- Job: holds a bundle of four 4 mm hoses beside a laser head, where they come down from overhead, so that their pull does not reach the fittings.
- Datum: the laser beam's axis, on the top face of a block 50 mm square.
- Hoses pass at x 40, y 50 mm, parallel to the beam, through a rubber grommet that fits a 16 mm hole and has a bore of 11 mm.
- A fibre socket stands on the block round the beam, 42 mm across.
- Four M4 x 70 screws, on a 38 mm square, hold the block down. They pass 62 mm of block and need at least 4 mm of thread below it.
- Pull on the bundle: 50 N along the beam.
- 100 a year.

Four screws already stand where the guide is needed, so it lies under their heads and asks for none of its own. That limits its thickness: at 3 mm the screws keep 70 - 62 - 3 = 5 mm of thread. Grommets for a 16 mm hole are sold for a 3 mm panel too.

It is a flat piece of 5052-H32, cut by laser and not bent. A hole of 43 mm goes round the fibre socket with 0.5 mm to spare, and leaves 3 mm of metal to each 4.5 mm screw hole.

From the block the plate runs out to the eye as a broad tongue. Across the nearest screw hole, 37 mm from the eye, about 55 mm of width remains. A pull of 50 N bends it there with 1,870 N mm, about 23 MPa. The eye has 8 mm of metal toward the outer edges. Corners are rounded to 4 mm.

The grommet alone leads the hoses but does not hold them: four of 4 mm make a bundle of 9.7 mm, which slides in its 11 mm bore, and the whole 50 N would go on to the fittings. So a washer for M10, 10.5 x 20 mm, and a cable tie 4.8 mm wide go with the guide. The hoses pass through the washer under the grommet, and the tie is pulled tight round them just below it. About 1.2 mm thick, the tie brings the bundle to 12.1 mm, too much for the washer's hole. The washer is wider than the 16 mm hole, so a pull from overhead ends on the plate. The tie's grip on the hoses is still to be tried at 50 N.

The model, in FreeCAD:

```python
"""Hose guide. It lies under the collimator's screws."""

import FreeCAD as App
import Part
from FreeCAD import Vector

CLEAR = {3: 3.4, 4: 4.5, 5: 5.5, 6: 6.6, 8: 9, 10: 11, 12: 13.5, 16: 17.5}


def outline(points):
    """A polygon."""
    corners = [Vector(x, y, 0) for x, y in points]
    return Part.Face(Part.makePolygon(corners + corners[:1]))


def grid(w, h):
    """The corners of a rectangle."""
    return [(-w / 2, -h / 2), (w / 2, -h / 2), (w / 2, h / 2), (-w / 2, h / 2)]


def holes(spots, d, depth):
    return [Part.makeCylinder(d / 2, depth, Vector(x, y, 0)) for x, y in spots]


COLLIMATOR_W = 50
GUIDE_T = 3
GUIDE_EYE = (40, 50)  # under its grommet a washer and a cable tie hold the hoses

half, (x, y) = COLLIMATOR_W / 2, GUIDE_EYE
shape = outline([(-half, -half), (half, -half), (x + 16, y - 14), (x + 16, y + 16), (x - 14, y + 16), (-half, half)])

plate = shape.extrude(Vector(0, 0, GUIDE_T))
upright = [e for e in plate.Edges if abs(e.CenterOfMass.z - GUIDE_T / 2) < 0.01]
plate = plate.makeFillet(4, upright)

fibre_receiver = holes([(0, 0)], 43, GUIDE_T)
eye = holes([GUIDE_EYE], 16, GUIDE_T)
screws = holes(grid(38, 38), CLEAR[4], GUIDE_T)

result = plate.cut(fibre_receiver + eye + screws)
Part.show(result)
```
